A servo's lead leaves its case through the end wall. Design what seals that opening against dust and splashes and keeps a hand's pull on the lead away from the solder joints.

Origin: middle of the wall's thickness, on the lead's axis; x points into the case. The wall is 1 mm thick. Its opening is 5.4 mm wide and 3 mm high, and open at the bottom until a cover closes it. The lead is flat: three 1.1 mm wires side by side, 3.3 mm in all. It is threaded through before the part goes into the wall.

Outside, the servo must pass through a bracket's notch, which leaves 7.2 mm of width and 2 mm from the origin. Inside, 4 mm from the origin is free. The temperature runs from −10 to 60 °C. Yearly need: 2,000.

The opening is closed by a cover, so a soft part can be dropped in and squeezed. I mould it in NBR, which strips off its own undercuts.

A neck sits in the wall. At 5.7 × 3.3 mm it is 0.3 mm larger than the opening each way, so closing the cover seals it. Flanges of 6.6 × 4.2 mm hold it on both sides: 1 mm thick outside, ending 1.55 mm from the origin and clear of the bracket, and 2 mm thick inside for more grip on the lead.

The slot is 3.1 × 0.9 mm, 0.2 mm under the lead's size. Three pairs of ribs across its faces stand in by another 0.15 mm each, which leaves 0.6 mm for the 1.1 mm wires. They pinch the lead, and the flanges pass the pull to the wall. How much it holds has to be tested.

The part in CadQuery (millimetres):

```python
"""Lead grommet. The lead runs along x through its middle; the boot lies inside the case."""

import cadquery as cq

WALL = 1.0
FIT = 0.05
WIRE_D = 1.1
GROMMET_W, GROMMET_H, GROMMET_RIM, GROMMET_FLANGE_T, GROMMET_BOOT_L = 5.4, 3, 0.6, 1, 2
GROMMET_SQUEEZE, GROMMET_GRIP = 0.3, 0.2  # in its notch and on the lead
PINCH_RIBS, PINCH_PITCH, PINCH_R, PINCH = 3, 1.1, 0.4, 0.15  # ribs across both faces of the slot take a pull on the lead
GROMMET_SLOT = (3 * WIRE_D - GROMMET_GRIP, WIRE_D - GROMMET_GRIP)

gap = WALL + 2 * FIT
grommet = cq.Workplane("XY").box(gap, GROMMET_W + GROMMET_SQUEEZE, GROMMET_H + GROMMET_SQUEEZE)
for x, length in ((gap / 2, GROMMET_BOOT_L), (-gap / 2, -GROMMET_FLANGE_T)):
    grommet = grommet.union(
        cq.Workplane("YZ", origin=(x, 0, 0))
        .rect(GROMMET_W + 2 * GROMMET_RIM, GROMMET_H + 2 * GROMMET_RIM)
        .extrude(length)
        .edges("|X")
        .fillet(GROMMET_RIM)
    )
slot = cq.Workplane("YZ").slot2D(*GROMMET_SLOT).extrude(gap + GROMMET_BOOT_L, both=True)
ribs = (
    cq.Workplane("XZ")
    .center((GROMMET_BOOT_L - GROMMET_FLANGE_T) / 2, 0)
    .rarray(PINCH_PITCH, GROMMET_SLOT[1] + 2 * (PINCH_R - PINCH), PINCH_RIBS, 2)
    .circle(PINCH_R)
    .extrude(GROMMET_SLOT[0] / 2, both=True)
)

result = grommet.cut(slot).union(ribs)
```
